Each leg of a small standing robot hides a steel post, and this plate is the post's foot. Take the midpoint between the two fixing bolts as the datum, with x outward from the robot's middle and y to the rear.

Two M6 bolts come from below at y = ±17.5 mm and must find their thread in the plate. They reach 6 mm above its underside, which bears on 12 mm spacer tubes. The post is welded in at x = -6.5 mm; its end is turned to 15 mm for a length of 4.5 mm, above which is a 16 mm shoulder. The post is a tube, and in one leg a cable runs down it and out below the plate. The cable's bushing has a flange 14.5 mm across and 1.5 mm thick, which sits under the post's end, so the plate must stay open there. The leg's plastic floor is bonded round the plate's edge with an elastic adhesive, so the outline should have no sharp corners and stay within 45 x 60 mm.

A push on the screen puts 2.5 N m on each leg's bolted joint, about the x axis. The robot has two legs, and one design must serve both: 2,000 a year, for indoor use.

The bolts decide the thickness. They reach 6 mm into the leg, so a 6 mm plate of S235 steel uses their whole length, and gives six turns of M6 thread. The push adds only 2.5 N m / 35 mm = 71 N to a bolt.

The outline is a slot shape, 53 mm long and 41 mm wide. Its round ends let the adhesive run in an even line with no corner to start a tear. The plate is laser cut and its two bolt holes are tapped.

The post's hole is 15.28 mm, which leaves 0.14 mm all round for the weld jig. The post stops on its shoulder, so its end stays 1.5 mm above the underside and can't stand proud of it. The hole goes right through, and the bushing's flange fits into that 1.5 mm with 0.39 mm all round. At least 8 mm of steel remains between this hole and each thread. Turned half round, the same plate fits the other leg.

CAD program (FreeCAD, mm):

```python
"""Sole plate."""

import FreeCAD as App
import Part
from FreeCAD import Vector

JOIN_GAP = 0.14  # on each side of what is glued or welded into a hole
LEG_X = 48.5
TUBE_X = 42
TUBE_END = (15, 4.5)
SOLE, SOLE_T, SOLE_BOLTS = (41, 53), 6, 35

r = SOLE[0] / 2
y = SOLE[1] / 2 - r  # centres of the round ends
outline = Part.Wire([
    Part.LineSegment(Vector(r, -y, 0), Vector(r, y, 0)).toShape(),
    Part.Arc(Vector(r, y, 0), Vector(0, y + r, 0), Vector(-r, y, 0)).toShape(),
    Part.LineSegment(Vector(-r, y, 0), Vector(-r, -y, 0)).toShape(),
    Part.Arc(Vector(-r, -y, 0), Vector(0, -y - r, 0), Vector(r, -y, 0)).toShape(),
])
plate = Part.Face(outline).extrude(Vector(0, 0, SOLE_T))

for bolt_y in (SOLE_BOLTS / 2, -SOLE_BOLTS / 2):
    plate = plate.cut(Part.makeCylinder(6 / 2, SOLE_T + 2, Vector(0, bolt_y, -1)))  # M6
plate = plate.cut(
    Part.makeCylinder(TUBE_END[0] / 2 + JOIN_GAP, SOLE_T + 2, Vector(TUBE_X - LEG_X, 0, -1))
)

result = plate
Part.show(result)
```
